Two table-frame tubes need tying together at their front ends, and the same piece should hold the lift's hand control. One per machine, 100 a year.

Datum: midway between the tubes' front ends, level with their undersides. The tubes are 30 mm wide, run fore and aft, and are centred 305 mm to each side. A lift housing hangs between them. Its front face is 13 mm behind the datum, it reaches 240 mm to each side, and it passes down through this level. It is put in from below once this piece is welded on. The feet at its top reach 262 mm to each side, and their screws, 249 mm out, are driven from below.

The hand control weighs 110 g and hangs about 215 mm to the right. Under its 20 mm head comes a 14 mm step, 3 mm high, then a 10 mm neck. It must not slip out when knocked. Two loops of 5 mm control cable also need something to lie on in front of the housing.

One flat plate can do all three jobs, so it is laser-cut from 3 mm S235 and welded under the tubes. It is 670 mm wide. Its ends run 30 mm back under each tube, which gives a 30 × 30 mm overlap for the weld. Between them it stops 7 mm behind the tube ends, 6 mm short of the lift housing. The ends begin 269 mm out, so the lift's feet pass them with 7 mm to spare and their screws can be reached.

It reaches 33 mm ahead of the tubes, which gives the cable loops a shelf 40 mm deep.

The hand control hangs in a keyhole. An 11 mm slot lets the 10 mm neck in from the front edge. The 14 mm step then drops into a 14.6 mm hole, and since the plate is as thick as the step is high, the control has to be lifted 3 mm before it can come out. Nearly 19 mm of plate remains behind the hole. Outer corners are rounded to 4 mm.

CAD program (FreeCAD, mm):

```python
"""Apron. Ties the frame's front ends; the pendant hangs in its keyhole, and must be lifted to come out.
x runs to the rear, y to the right and z up; the brief's datum is at (-325, 0, 3), on the plate's top face."""

import math
import FreeCAD as App
import Part
from FreeCAD import Vector

APRON_FRONT, APRON_REAR, APRON_Y, APRON_T, PENDANT_Y = -358, -295, 335, 3, 215
PENDANT_X, PENDANT_NECK, PENDANT_STEP = APRON_FRONT + 14, 10, 14
LIFT_FRONT = -312
HANGER_Y = 249
CORNER_R = 4

half = [(APRON_FRONT, APRON_Y), (APRON_REAR, APRON_Y), (APRON_REAR, HANGER_Y + 20), (LIFT_FRONT - 6, HANGER_Y + 20)]
points = [Vector(x, y, 0) for x, y in half + [(x, -y) for x, y in half[::-1]]]
plate = Part.Face(Part.makePolygon(points + points[:1])).extrude(Vector(0, 0, APRON_T))
upright = [e for e in plate.Edges if e.BoundBox.ZLength > APRON_T / 2]
plate = plate.makeFillet(CORNER_R, upright)

# The keyhole: a neck open to the front, and a round seat behind it
neck = (PENDANT_NECK + 1) / 2
seat = PENDANT_STEP / 2 + 0.3
mouth_x = APRON_FRONT - 5
meet_x = PENDANT_X - math.sqrt(seat**2 - neck**2)
a = Vector(mouth_x, PENDANT_Y - neck, -1)
b = Vector(meet_x, PENDANT_Y - neck, -1)
c = Vector(meet_x, PENDANT_Y + neck, -1)
d = Vector(mouth_x, PENDANT_Y + neck, -1)
keyhole = Part.Wire([
    Part.LineSegment(a, b).toShape(),
    Part.Arc(b, Vector(PENDANT_X + seat, PENDANT_Y, -1), c).toShape(),
    Part.LineSegment(c, d).toShape(),
    Part.LineSegment(d, a).toShape(),
])

result = plate.cut(Part.Face(keyhole).extrude(Vector(0, 0, APRON_T + 2)))
Part.show(result)
```
